This section of a drone's body holds the battery connector and carries the parachute above the battery. 100 a year; outdoors. Datum: x from the centreline, y aft of the connector's mating face, z above the deck.
- Deck screws, 2.2 mm, from below: (±43, -4.5), (±67.6, -33). Beam screws, 2.9 mm: (±56, -13), seat at z -4.5. Two M3 screws hold the deck's tail, driven from above through the roof: (±12, 160).
- Battery, 170 wide, 91.6 high, slides forward to y 1. Allow a 100 N push.
- Connector 30 x 12 at z 45.8, floating 1.4 mm; screws at x ±23, flange 6.6 ahead.
- Parachute 90 x 208, front at y -43, base at z 94.2; M3 tabs 7 higher at (±50, 13), (±50, 69).
- Its cords rise at (±56, -13), 260 N each.
- Roof lid: 10 mm wide barbs hook under edges at (±55, 36), (±50, 107), z 103. Its ribs stand on the flanks at z 115.
- M8 switch: left flank, y -37, z 35.
- Canopy: inside faces 73 from the centreline near the deck, 66 at the roof.
- Warm air leaves at the tail.

The battery's push and the connector's place decide the structure. A 1.6 mm bulkhead alone would bow, so two ribs 12 mm deep run above and below the connector. They end in 2 mm gussets at x ±50, which lead down to feet screwed to the leg beams. Stops at x ±60 take the battery before the connector bottoms.

The connector's opening is 32.8 x 14.8 mm, which gives its 1.4 mm of float. Two pads leave 0.3 mm over the battery and keep its nose down.

The roof is 1.8 mm thick, with four bosses, 7 mm high, for the parachute's threaded inserts. The cords pass two fairleads, 6 mm thick and flared at both ends so that they do not cut. The same 7 mm holes let a driver reach the beam screws below. Ledges inside the flanks catch the lid's barbs, and slots near the tail let air out.

With so many features facing different ways, a mould would need many slides. At 100 a year it is sintered in PA12.

The part in CadQuery (millimetres):

```python
"""Battery bay. Flanks, the bulkhead that carries the dock, and the roof on which the parachute lies.

The dock is the battery connector. Here its mating face is at y -19 and the deck at z 23."""

import math
import cadquery as cq

M3_CLEAR = 3.4
ST29_PILOT = 2.3
ST22_PILOT = 1.7
INSERT_HOLE = 4
FRAME_GAP = 34
PLATE_T = 1.5
PLATE_IN = FRAME_GAP / 2
PLATE_OUT = PLATE_IN + PLATE_T
BODY_SCREWS = [(16, -192), (70, 85), (12, 141)]
WALL = 1.6
DECK_Z = 23
DECK_T = 1.8
SKIN = [  # y, half width below, half width at the shoulder, shoulder height, crown height, shoulder radius
    (-215, 35, 33.5, 139, 145, 30), (-200, 44.5, 42.5, 138, 149, 20), (-184, 56, 54, 138, 153, 12), (-168, 68, 65, 138, 157, 10),
    (-152, 74, 70, 138, 159, 10), (-134, 75, 72, 138, 161, 12), (-110, 75, 72, 139, 162, 14), (-80, 75, 72, 139, 162, 14),
    (-45, 75, 70, 140, 161, 13), (0, 74, 66, 141, 159, 11), (50, 69, 62, 141, 156, 10), (100, 63, 57, 141, 153, 10), (150, 57, 52, 141, 149, 10)]
SKIN_FOOT, UNDER_CANOPY, DRAFT = 10, 3.2, 0.8
SEAM = 0.2
SNAPS = [(55, 17), (50, 88)]
SNAP_T = 2
SNAP_W = 10
SNAP_PLAY = 0.3
KEEPER_Z = 126
FLANK_TOP = 138
FLANK_EDGE = [(-82, DECK_Z), (-94, 64), (-24, FLANK_TOP), (148, FLANK_TOP)]  # the flanks from the side: y, z
FLANK_PANEL, PANEL_STEP = [(24, 119), (76, 119), (88, 133), (38, 133)], 0.5
BAY_SCREWS = [(43, -23.5), (67.6, -52)]
SHELL_BOSS = (6, 10)
BULKHEAD_Y, BAY_TOP = -19, 115.4
BAY_FOOT_X, BAY_FOOT_H, DOCK_RIB, DOCK_RIB_Z = 56, 6, (2, 12), 11  # the bay is screwed to the leg beams
DRIVER_HOLE, FAIRLEAD_T, FAIRLEAD_RIM, HOLD_DOWN = 7, 6, 9, ((40, 50), 34, 0.5)
TAIL_VENT_Y, TAIL_VENT_Z = (104, 110, 116, 122), 126
SWITCH_AT = (72, -56, 58)
PACK_W = 170
PACK_H = 91.6
PACK_Y = BULKHEAD_Y + 1
PACK_MID = PACK_H / 2
RAIL_X = 60
RAIL_W = 4
DOCK = (30, 12)
DOCK_PITCH = 46
DOCK_STAND = 5
DOCK_FLOAT = 1.4
DOCK_BUSH_FLANGE = (13, 1)
CHUTE = (90, 208, 37)
CHUTE_Y = -62
CHUTE_SCREWS, CHUTE_BOSS = [(50, -6), (50, 50)], 7
CHUTE_Z = BAY_TOP + DECK_T
LEG_Y = -32
UP = (0, 0, 1)
DOWN = (0, 0, -1)
RIGHT = (-1, 0, 0)
AHEAD = (0, -1, 0)
SIDES = (1, -1)


def both(points, *rest):
    """The points and their mirror images in x."""
    return [(side * p[0], *p[1:], *rest) for side in SIDES for p in points]


def block(x, y, z):
    """A box; each size is a range, or a width about zero."""
    spans = [sorted(s) if isinstance(s, (tuple, list)) else (-s / 2, s / 2) for s in (x, y, z)]
    middle = tuple((a + b) / 2 for a, b in spans)
    return cq.Workplane("XY", origin=middle).box(*(b - a for a, b in spans))


def posts(points, way, diameter, length):
    """Round bosses that start at the points."""
    return cq.Workplane("XY").newObject(
        [cq.Solid.makeCylinder(diameter / 2, length, cq.Vector(*p), cq.Vector(*way)) for p in points])


def holes(body, points, way, diameter, depth, lead=0):
    """Holes that start at the points, with a lead-in chamfer if asked."""
    body = body.cut(posts(points, way, diameter, depth))
    if lead:
        for p in points:
            cone = cq.Solid.makeCone(diameter / 2 + lead, diameter / 2 - lead, 2 * lead, cq.Vector(*p), cq.Vector(*way))
            body = body.cut(cq.Workplane(obj=cone))
    return body


def across(y):
    """The x-z plane at y; it faces the nose."""
    return cq.Plane(origin=(0, y, 0), xDir=(1, 0, 0), normal=(0, -1, 0))


def skin(depth):
    """The upper body's outer form, or the surface that lies so deep inside it."""
    sections = []
    for k, (y, low, high, shoulder, crown, radius) in enumerate(SKIN):
        before, after = SKIN[max(k - 1, 0)], SKIN[min(k + 1, len(SKIN) - 1)]
        side = depth * math.hypot(1, (after[1] - before[1]) / (after[0] - before[0])) if k else depth / 2
        lean = DRAFT if k == 0 else 0
        top, foot = (high - side, shoulder - depth), (low - side, SKIN_FOOT - depth)
        wire = (
            cq.Workplane(across(y + depth * (k in (0, len(SKIN) - 1))).rotated((-lean, 0, 0)))
            .moveTo(-top[0], top[1])
            .lineTo(-foot[0], foot[1])
            .lineTo(*foot)
            .lineTo(*top)
            .threePointArc((0, crown - depth), (-top[0], top[1]))
            .close()
            .val()
        )
        face = cq.Face.makeFromWires(wire)
        shoulders = cq.Workplane(obj=face).vertices(">Z").vals()
        sections.append(face.fillet2D(radius - depth, shoulders).outerWire())
    return cq.Workplane(obj=cq.Solid.makeLoft(sections))


def prism(points):
    """A side view, drawn out across the body."""
    return cq.Workplane("YZ").polyline(points).close().extrude(PACK_W, both=True)


tail, dock_z = FLANK_EDGE[-1][0], DECK_Z + PACK_MID
bay = skin(UNDER_CANOPY).intersect(
    prism([*FLANK_EDGE, (tail, BAY_TOP), (BULKHEAD_Y, BAY_TOP), (BULKHEAD_Y, DECK_Z)]))

inside = skin(UNDER_CANOPY + WALL).intersect(
    prism([(-120, 15), (-120, 145), (tail - WALL, 145), (tail - WALL, CHUTE_Z), (BULKHEAD_Y - WALL, CHUTE_Z), (BULKHEAD_Y - WALL, 15)]))
for side in SIDES:
    for x, y in SNAPS:  # keepers of the parachute's lid
        inside = inside.cut(block((side * (x + SNAP_PLAY), side * PACK_W / 2), (y - SNAP_W / 2 - 1, y + SNAP_W / 2 + 1), (KEEPER_Z, KEEPER_Z + 3)))
        for end in SIDES:
            inside = inside.cut(block((side * (x - SNAP_T), side * PACK_W / 2), (y + end * (SNAP_W / 2 + SEAM), y + end * (SNAP_W / 2 + 2)), (KEEPER_Z, KEEPER_Z + 3)))
    inside = inside.cut(block((side * (BAY_FOOT_X - FAIRLEAD_RIM), side * PACK_W / 2), (LEG_Y - FAIRLEAD_RIM, BULKHEAD_Y), (BAY_TOP - FAIRLEAD_T, BAY_TOP)))
inside = inside.cut(posts(both(BAY_SCREWS, DECK_Z), UP, *SHELL_BOSS))
bay = bay.cut(inside)

bay = holes(bay, both(BAY_SCREWS, DECK_Z), UP, ST22_PILOT, SHELL_BOSS[1])
bay = bay.cut(block(CHUTE[0] + 1, (CHUTE_Y, tail + 1), (CHUTE_Z, 150)))
bay = bay.union(posts(both(CHUTE_SCREWS, CHUTE_Z), UP, 9, CHUTE_BOSS))
bay = holes(bay, both(CHUTE_SCREWS, CHUTE_Z), UP, INSERT_HOLE, CHUTE_BOSS)
bay = bay.cut(
    cq.Workplane("YZ")
    .pushPoints([(y, TAIL_VENT_Z) for y in TAIL_VENT_Y])
    .slot2D(11, 4, 90)
    .extrude(PACK_W, both=True)
)
bay = bay.cut(prism(FLANK_PANEL).edges("|X").fillet(1.5).cut(skin(UNDER_CANOPY + PANEL_STEP)))
bay = holes(bay, both(BODY_SCREWS[-1:], BAY_TOP), UP, DRIVER_HOLE, DECK_T)
for z, way in ((BAY_TOP, DOWN), (BAY_TOP - FAIRLEAD_T, UP)):  # the bridle's fairleads; the driver reaches the bay's screws through them
    bay = holes(bay, both([(BAY_FOOT_X, LEG_Y)], z), way, DRIVER_HOLE, FAIRLEAD_T / 2, lead=1.2)
bay = bay.union(posts([SWITCH_AT], RIGHT, 18, 5))
bay = holes(bay, [SWITCH_AT], RIGHT, 8.3, 6)

pads, pad_l, pad_h = HOLD_DOWN
for side in SIDES:  # the pads that keep the battery's nose down, and its end stops
    bay = bay.union(block([side * x for x in pads], (BULKHEAD_Y, BULKHEAD_Y + pad_l), (BAY_TOP - pad_h, BAY_TOP)))
    bay = bay.union(block((side * (RAIL_X - RAIL_W / 2), side * (RAIL_X + RAIL_W / 2)), (BULKHEAD_Y, PACK_Y), (DECK_Z, BAY_TOP)))

(rib_t, rib_h), foot, web = DOCK_RIB, PLATE_OUT + BAY_FOOT_H, BAY_FOOT_X - 6
face, toe = BULKHEAD_Y - WALL, LEG_Y - 5
gusset = [(toe, DECK_Z), (face + 1, DECK_Z), (face + 1, BAY_TOP), (face - rib_h, dock_z + DOCK_RIB_Z + rib_t)]
for side in SIDES:
    bay = bay.union(cq.Workplane("YZ", origin=(side * web, 0, 0)).polyline(gusset).close().extrude(rib_t / 2, both=True))
    bay = bay.union(block((side * (web - rib_t / 2), side * (BAY_FOOT_X + 6)), (toe, face - 0.3), (foot - 3, foot)))
    bay = bay.union(block((side * (web - rib_t / 2), side * (BAY_FOOT_X + 6)), (toe, face + 1), (DECK_Z, foot + 3)))
    bay = bay.union(block(2 * web, (face - rib_h, face + 1), (dock_z + side * DOCK_RIB_Z - rib_t / 2, dock_z + side * DOCK_RIB_Z + rib_t / 2)))

feet = both([(BAY_FOOT_X, LEG_Y)], PLATE_OUT)
bay = bay.union(posts(feet, UP, 9, BAY_FOOT_H))
bay = holes(bay, feet, UP, M3_CLEAR, BAY_FOOT_H)
bay = holes(bay, both([(BAY_FOOT_X, LEG_Y)], foot), UP, 7, 3)

dock = both([(DOCK_PITCH / 2, BULKHEAD_Y, dock_z)])
bay = bay.union(posts(dock, AHEAD, DOCK_BUSH_FLANGE[0], WALL + DOCK_STAND))
bay = holes(bay, dock, AHEAD, ST29_PILOT, WALL + DOCK_STAND)
bay = bay.cut(block(DOCK[0] + 2 * DOCK_FLOAT, (BULKHEAD_Y - 3, PACK_Y), (dock_z - DOCK[1] / 2 - DOCK_FLOAT, dock_z + DOCK[1] / 2 + DOCK_FLOAT)))

result = bay
```
